Job: the removable top cover over a drone's batteries and electronics. It completes the fuselage's outer surface and is taken off before and after every flight.

Datum: rear edge of the opening, on the centreline, in the flat closing plane; y forward, z up.
- The outer surface is supplied as data. It is about 121 mm wide and 31 high at y = 0, 142 wide and 42 high near y = 210, and closes to a rounded nose near y = 520.
- The surface leans inward everywhere above the closing plane.
- An 8 mm round post stands at y = 28 and comes through the cover, to take the holding screw. It is bonded to the cover and to the ring below.
- A flat stiffening ring will be bonded inside the rim, from z = 1.4 to 4.4. A tongue on it, near y = 480, hooks under the fuselage's sill and holds the front down.
- Seen from the side, the opening's lower rear corners are rounded to 1.6 mm.

Suction at 100 km/h is about 30 N over the whole cover. It sees full sun, dew and drizzle. Yearly need: 120.

A large, light, doubly curved cover with no undercuts is a natural vacuum forming. One routed plug makes all 120 a year. An injection mould of half a metre would cost far more for that number.

I use 1.2 mm polycarbonate, which is tough enough for daily handling. The surface leans inward above the closing plane, so the shell comes off its plug freely. White paint limits heating in the sun.

The shell is trimmed 0.6 mm short at the rear edge and at the closing plane. It therefore doesn't bind on the fuselage when it grows in the heat. The two lower rear corners are rounded to 1 mm, which gives 0.6 mm there too. Square, they would clear the opening's 1.6 mm radius by only 0.19 mm, which paint and trimming can use up. The screw's post passes through an 8.2 mm hole, with 0.1 mm of play all round for the adhesive, which also keeps the drizzle out. The screw then pulls on the post and ring, and not on the thin skin.

CAD program (CadQuery, mm):

```python
"""Hatch."""

import math
import cadquery as cq

SKIRT = 3  # a formed shell's tool reaches this far past the parting
DRAFT = 3
HULL_WALL = 1.2
NOSE_Y, TAIL_Y = 446, -720
HULL_ROWS = ((400, 135, 233, 48, 2.2), (330, 111, 256, 68, 2.4), (220, 97, 271, 78, 2.4), (100, 91, 277, 80, 2.4), (-20, 89, 276, 79, 2.4), (-130, 101, 269, 72, 2.4),
             (-240, 128, 260, 59, 2.4), (-350, 153, 251, 46, 2.4), (-470, 170, 245, 36, 2.6), (-600, 184, 244, 29, 3.3), (TAIL_Y, 192, 246, 27, 4.5), (-740, 193, 246, 27, 4.5))
HULL_STEP = 36
HATCH_Y = -108
HATCH_Z = 240
HATCH_TILT = 1.5
HATCH_GAP = 0.6
HATCH_CORNER = 1.6  # the radius of the opening's lower rear corners
HATCH_SCREW_Y = 28
HATCH_POST_D = 8


def tan(degrees):
    return math.tan(math.radians(degrees))


def solve(f, a, b):
    """Where f changes its sign between a and b."""
    rising = f(a) < 0
    for _ in range(32):
        mid = (a + b) / 2
        a, b = (mid, b) if (f(mid) < 0) == rising else (a, mid)
    return mid


def smooth(xs, vs, x):
    """The value at x of a fair curve through the points, which never overshoots them."""
    hs = [b - a for a, b in zip(xs, xs[1:])]
    rates = [(b - a) / h for a, b, h in zip(vs, vs[1:], hs)]
    slopes = [rates[0], *(3 * (g + h) / ((2 * h + g) / p + (h + 2 * g) / q) if p * q > 0 else 0 for p, q, g, h in zip(rates, rates[1:], hs, hs[1:])), rates[-1]]
    k = min(max(sum(v <= x for v in xs) - 1, 0), len(hs) - 1)
    t, h = (x - xs[k]) / hs[k], hs[k]
    return (1 + 2 * t) * (1 - t) ** 2 * vs[k] + t * (1 - t) ** 2 * h * slopes[k] + t * t * (3 - 2 * t) * vs[k + 1] + t * t * (t - 1) * h * slopes[k + 1]


# Half of a streamlined body along y. Rows: y, both edges along the parting, height over the parting, fullness.
def station(y, depth):
    front = NOSE_Y - depth
    rows = [(v, lo + depth, hi - depth, high - depth, n) for v, lo, hi, high, n in HULL_ROWS]
    middle = (rows[0][1] + rows[0][2]) / 2
    rows = [(front, middle, middle, 0, 2), *rows]
    along = lambda v: math.sqrt(max(front - v, 0))
    return [smooth([along(r[0]) for r in rows], [r[k] for r in rows], along(y)) for k in range(1, 5)]


def point(y, turn, depth=0):
    """The point at y, depth under the paint; turn runs from 0 at one edge to 180 at the other."""
    lo, hi, high, n = station(y, depth)
    c, s = math.cos(math.radians(turn)), abs(math.sin(math.radians(turn)))
    r = (abs(c) ** n + s ** n) ** (-1 / n)
    rise = (high + SKIRT) * r * s
    return cq.Vector(rise - SKIRT, y, (lo + hi) / 2 + ((hi - lo) / 2 - rise * tan(DRAFT / 2)) * r * c)


def section(y, depth, foot):
    """The curve of a cross-section, from foot above the parting, or from the skirt's edge."""
    start = 0 if foot is None else solve(lambda t: point(y, t, depth).x - foot, 0, 90)
    step = (180 - 2 * start) / 20
    points = [point(y, start + step * k, depth) for k in range(21)]
    ways = [(point(y, t + step / 100, depth) - point(y, t, depth)) * 100 for t in (start, 180 - start - step / 100)]
    return cq.Edge.makeSpline(points, tangents=ways, parameters=list(range(21)), scale=False)


def solid(depth=0, foot=None):
    front, last = NOSE_Y - depth, HULL_ROWS[-1][0]
    gaps = (0.4, 0.9, 1.6, 2.5, 3.6, 5, 7, 9)
    ends = [sum(gaps[:k + 1]) for k in range(len(gaps))]
    first = front - ends[-1]
    count = round((first - last) / HULL_STEP)
    ys = [front - d for d in ends[:-1]] + [first + (last - first) * (k / count) ** 1.3 for k in range(count + 1)]
    curves = [section(y, depth, foot) for y in ys]
    return cq.Solid.makeLoft([cq.Wire.assembleEdges([c, cq.Edge.makeLine(c.endPoint(), c.startPoint())]) for c in curves])


HATCH = cq.Location((0, HATCH_Y, HATCH_Z), (1, 0, 0), -HATCH_TILT)

trim = (
    cq.Workplane("XY", origin=(-10, HATCH_GAP, HATCH_GAP))
    .box(100, 600, 100, centered=False)
    .edges("|X")
    .fillet(HATCH_CORNER - HATCH_GAP)  # the same gap round the opening's corners
)
half = (
    cq.Workplane(obj=solid(0, 0).moved(HATCH.inverse))
    .cut(cq.Workplane(obj=solid(HULL_WALL).moved(HATCH.inverse)))
    .intersect(trim)
)
screw_hole = cq.Workplane("XY", origin=(0, HATCH_SCREW_Y, 0)).circle(HATCH_POST_D / 2 + 0.1).extrude(60)

result = half.union(half.mirror("YZ"), glue=True).cut(screw_hole)
```
